We need a cover to close the base end of a gripper's air cylinder. Measure from its outer face, which bears on a 1.2 mm circlip for a 26 mm bore. The body is 26.04 mm in diameter up to 0.6 mm, narrows on a 20° cone to 25 mm at 2.0 mm, and is then straight. Air enters from the side through an undercut between 4.8 and 6.8 mm, whose sloping sides meet the bore at 4.0 and 8.0 mm. The piston, 24.8 mm across, lands on the cover at 7 mm, three times a second, with up to 237 N. Air at up to 7 bar then has to lift it off again with full force. The circlip must snap into a groove only 0.2 mm wider than itself. The cover must come out for service. Temperature is 5 to 60 °C; quantity is 10,000 a year.

At 7 bar the cover pushes on the circlip with 491 × 0.7 = 344 N, which is easy for aluminium 6061-T6. It is round apart from one notch, so it is turned, notched and anodised.

An O-ring of 22 x 1.5 mm seals it. The groove is 22.6 mm in diameter and sits just past the cone; in the 25 mm bore it squeezes the cord by 20%. The groove ends at 4.1 mm, 0.1 mm past the undercut's edge, but the squeezed ring touches the bore short of that edge.

The 25.94 mm flange is only 0.5 mm high. It stops 0.25 mm short of the body's cone, so the cover can be pushed deeper while the circlip snaps in.

The piston lands on a raised rim, which leaves the undercut open around it. A notch 4 mm wide and 1.5 mm deep crosses the rim. Without it, air would reach only the ring outside the rim, 131 mm² of the piston's 491. The middle is dished, with a 3 mm floor.

The part in CadQuery (millimetres):

```python
"""Rear cover."""

from math import radians, tan
import cadquery as cq

MOUTH = 0.2  # chamfer on the flange's outer edge
LEAD_IN = 0.3
BORE = 25
RECESS_D = 26
BORE_RAMP = 20
SLIP = 0.06  # taken off a spigot
COVER_FLANGE, COVER_PLUG, COVER_H = 0.5, 4.8, 7  # heights from its outer face
COVER_GROOVE_D, COVER_GROOVE_AT, COVER_GROOVE_W = 22.6, 2.1, 2
COVER_RIM_D, COVER_DISH_D, COVER_FLOOR = 22, 18, 3
NOTCH_W, NOTCH_DEPTH = 4, 1.5  # lets air under the seated piston
RAMP_TAPER = 2 * tan(radians(BORE_RAMP))


def turned_section(profile):
    """Half section of a turned shape from its (diameter, height) corners."""
    points = [(0, profile[0][1]), *[(d / 2, z) for d, z in profile], (0, profile[-1][1])]
    return cq.Workplane("XZ").polyline(points).close()


COVER_CONE = COVER_FLANGE + (RECESS_D - BORE) / RAMP_TAPER
COVER_PROFILE = [
    (RECESS_D - SLIP - 2 * MOUTH, 0), (RECESS_D - SLIP, MOUTH), (RECESS_D - SLIP, COVER_FLANGE),
    (BORE - SLIP, COVER_CONE), (BORE - SLIP, COVER_PLUG - LEAD_IN), (BORE - SLIP - 2 * LEAD_IN, COVER_PLUG),
    (COVER_RIM_D, COVER_PLUG), (COVER_RIM_D, COVER_H - LEAD_IN), (COVER_RIM_D - 2 * LEAD_IN, COVER_H),
]

groove = (
    cq.Workplane("XY", origin=(0, 0, COVER_GROOVE_AT))
    .circle(BORE / 2)
    .circle(COVER_GROOVE_D / 2)
    .extrude(COVER_GROOVE_W)
)

cover = (
    turned_section(COVER_PROFILE)
    .revolve(360, (0, 0), (0, 1))
    .cut(groove)
    .faces(">Z").workplane(origin=(0, 0, 0))
    .hole(COVER_DISH_D, COVER_H - COVER_FLOOR)
    .faces(">Z").workplane(origin=(0, 0, 0))
    .rect(BORE, NOTCH_W)
    .cutBlind(-NOTCH_DEPTH)
)

result = cover
```
